- Role: holds the weakest objective lens of a microscope in its turret.
- Datum: the turret's seat for the barrel's shoulder. Up is toward the eyepiece.
- Socket: 13.1 mm bore, 3.2 mm deep above the datum, with a 17.4 mm recess around the shoulder. The barrel is bonded there.
- Lens: acrylic, 7 mm across with a flat 1.2 mm rim, flat side down. This side must lie 0.6 mm above the datum. A ring of 7 x 1.2 mm is bonded into the barrel over the rim, from above.
- Slide: its top is 23.1 mm below the datum in focus and can rise 0.8 mm. Keep 5 mm free above it in focus.
- Aperture: about 0.06, measured from the slide.
- A thick specimen wound up against the barrel pushes with up to 23 N.
- Output: 50,000 a year.

Sharpness depends on the lens's height over the shoulder, so both seats are in one ABS moulding, formed by core pins that meet at the lens seat.

A 13 mm spigot fits the socket with 0.1 mm, and the 17.2 mm shoulder takes the upward push directly. The lens drops from above into a 7.1 mm pocket, 2.4 mm deep, which takes its rim and the ring flush. A short collar on the spigot gives the pocket its depth and ends 3.0 mm up, inside the socket.

Under the lens a 1.2 mm web has a 3 mm hole. This is the aperture stop: 1.5 / 23.7 = 0.06. No separate stop is needed.

Below the web the bore is 10 mm and widens by 2 degrees a side toward the tip. That clears the light and draws the core.

The body is 16.5 mm across and ends 16.3 mm below the shoulder, 6.8 mm over the slide. A collar with 24 fine grooves runs round its upper 6.5 mm. The grooves deepen downward, so that the mould draws off toward the tip. Their centres lie 8.95 mm from the axis, which makes them 0.2 mm deep and lets them run out clear of the body, by 0.04 mm. With centres at 8.8 mm they would catch in the mould: they would end blind 7 mm below the shoulder, 0.11 mm deep in the body under the collar.

The part in OpenSCAD (millimetres):

```openscad
// Barrel 4x. At 4x and 10x the hole in front of the lens is the aperture stop.

$fn = 96;
eps = 0.01;

draft = 1;
play = 0.1;
stage_z = 80;
slide_size = [75, 26, 1.2];
mirror_z = 160.5;
turret_lean = 20;
rim_height = 119.7;
turret_d = 61.5;
turret_skirt = 6.2;
shoulder_z = rim_height - turret_d / 2 * sin(turret_lean) - turret_skirt * cos(turret_lean) + 0.9;
barrel_d = 16.5;
barrel_grip_d = 17.2;
barrel_spigot = 13;
barrel_tip = 88;
index = 1.49;
lens_rim = 1.2;
lens_clear = 4.6;
objective_lens_d = 7;
front_hole = 3;
field_stop = 45.5;
specimen_z = stage_z + slide_size[2];
light_path = mirror_z - specimen_z + field_stop;

// Clear diameter and radius of an objective's lens.
function lens_curve(power) =
    let (radius = (index - 1) * light_path * power / pow(power + 1, 2))
    [min(lens_clear, 1.55 * radius), radius];

// Height of an objective's lens over its shoulder; all three focus on the same plane.
function lens_seat(power) =
    let (
        curve = lens_curve(power),
        clear = curve[0],
        radius = curve[1],
        thickness = lens_rim + radius - sqrt(pow(radius, 2) - pow(clear, 2) / 4),
        aberration = 1.2 / power  // the outer rays focus nearer
    )
    specimen_z + light_path / (power + 1) - thickness / index - aberration - shoulder_z;

power = 4;

tip = barrel_tip - shoulder_z;
seat = lens_seat(power);
r = barrel_d / 2;
spigot = barrel_spigot / 2;
web = seat + 2 * lens_rim;
nose = 0.8;

// A round boss or cored hole, d across at z0, that narrows toward z1.
module post(d, z0, z1, taper = draft) {
    h = abs(z1 - z0);
    end_r = d / 2 - h * tan(taper);
    translate([0, 0, min(z0, z1)])
        cylinder(h = h, r1 = z1 > z0 ? d / 2 : end_r, r2 = z1 > z0 ? end_r : d / 2);
}

module body() {
    rotate_extrude()
        polygon([
            [0, tip], [r - 0.2 - nose, tip], [r - 0.2, tip + nose], [r, -6.5],
            [barrel_grip_d / 2 - 0.1, -6.5], [barrel_grip_d / 2, 0],
            [spigot, 0], [spigot, 2.4], [0, 2.4]
        ]);
}

module grooves() {
    for (i = [0:23])
        rotate([0, 0, 7.5 + i * 360 / 24])
            translate([barrel_grip_d / 2 + 0.35, 0, 0])  // far enough out to clear the body below the collar
                post(1.1, eps, -7, taper = -draft);
}

module barrel() {
    difference() {
        union() {
            difference() {
                body();
                grooves();
            }
            post(10.4, 2.4 - eps, web);
        }
        post(10, seat - 1.2, tip - eps, taper = -2);
        post(objective_lens_d + play, seat, web + eps, taper = 0);
        post(front_hole, tip - eps, seat + eps, taper = 0);
    }
}

barrel();
```
